The rotor of a stepper motor has two toothed cores, each a bonded pack 13 mm long, on either side of an axially magnetised ring, and this is the sheet they are stacked from. It turns in a stator of 35 mm bore whose teeth are pitched at 7.2°, held central to within 0.06 mm, and the two cores must stand half a tooth pitch apart on a shaft of 11 mm with a single straight keyway 3 mm wide, its floor 4.3 mm from the axis. At 3,000 rpm the flux alternates at 2,500 Hz; the need is 312,000 sheets a year, 52 for each motor, and each pack is lined up on two 2 mm pins while it is bonded.

The two cores could have a sheet each, but the key's place makes one enough. It lies 1.8°, a quarter pitch, off the middle of a tooth gap. Turned over, the sheet has its gaps 1.8° to the other side, which is the half pitch of 3.6° that is asked for. One progressive die then makes every sheet.

At 2,500 Hz eddy currents matter, so the material is 0.5 mm electrical steel, and 26 sheets make a pack. The finished diameter is 34.82 mm. That leaves an air gap of 0.09 mm, which still clears the bore at 0.06 mm off centre. The packs are ground to this size, as stamping alone would not hold it. The program draws the sheet as ground; the die must stamp it 0.05 mm larger all round, at 34.92 mm.

Fifty gaps, 1.3 mm wide and 1.2 mm deep with round floors, form the teeth. The bore of 11.05 mm leaves a film for retaining compound, and the key is 2.96 mm wide. If the key met the bore in plain 0.25 mm radii, these would foul the keyway's sharp edges by 0.13 mm, and the sheet would not go on the shaft. So the bore has a pocket on each side of the key, 0.6 mm wide, its floor 5.7 mm from the axis. The radii at that floor begin 0.16 mm beyond the edges, so the punch keeps its 0.25 mm corners and the keyway can stay as it is. Both pin holes lie on one diagonal, so they also show which face is up.

CAD program (CadQuery, mm):

```python
"""Rotor lamination."""

import math
import cadquery as cq

SHEET = 0.5
BORE = 35
TOOTH_GAP = 1.3
AIR_GAP = 0.09  # between a honed bore and a ground rotor
ROTOR_D = BORE - 2 * AIR_GAP
TEETH = 50
TOOTH_PITCH = 360 / TEETH
ROTOR_TOOTH_H = 1.2
CORE_BORE = 11.05
KEY_W = 2.96
KEY_TIP = 4.5
KEY_R = 0.25
KEY_RELIEF = 0.6  # width of the pocket on each side of the key, which clears the keyway's sharp edges
KEY_RELIEF_END = 5.7  # the pockets' floor, from the axis
STACKING_D = 2
STACKING_AT = (7, 7)  # two holes on one diagonal take the stacking pins, and tell a core's faces apart


def turned(point, angle):
    """The point (x, y), turned about the origin."""
    c, s = math.cos(math.radians(angle)), math.sin(math.radians(angle))
    return (point[0] * c - point[1] * s, point[0] * s + point[1] * c)


def rectangle(u0, u1, v0, v1):
    return (
        cq.Workplane("XY")
        .center((u0 + u1) / 2, (v0 + v1) / 2)
        .rect(u1 - u0, v1 - v0)
        .extrude(SHEET)
    )


GAP_ANGLES = [90 + TOOTH_PITCH * (k + 1 / 4) for k in range(TEETH)]
STACKING_HOLES = [STACKING_AT, turned(STACKING_AT, 180)]


def core_bore():
    """A rotor sheet's bore, with its key toward +y between two relief pockets."""
    return (
        cq.Workplane("XY")
        .circle(CORE_BORE / 2)
        .extrude(SHEET)
        .union(rectangle(-KEY_W / 2 - KEY_RELIEF, KEY_W / 2 + KEY_RELIEF, KEY_TIP, KEY_RELIEF_END))
        .cut(rectangle(-KEY_W / 2, KEY_W / 2, KEY_TIP, CORE_BORE))
        .edges("|Z")
        .edges(cq.selectors.BoxSelector((-KEY_W, KEY_TIP - 0.1, -SHEET), (KEY_W, CORE_BORE, 2 * SHEET)))
        .fillet(KEY_R)
    )


sheet = (
    cq.Workplane("XY")
    .circle(ROTOR_D / 2)
    .extrude(SHEET)
    .cut(core_bore())
    .pushPoints(STACKING_HOLES)
    .circle(STACKING_D / 2)
    .cutBlind(SHEET)
    .polarArray(ROTOR_D / 2, GAP_ANGLES[0], 360, TEETH)
    .slot2D(2 * ROTOR_TOOTH_H, TOOTH_GAP)
    .cutBlind(SHEET)
)

result = sheet
```
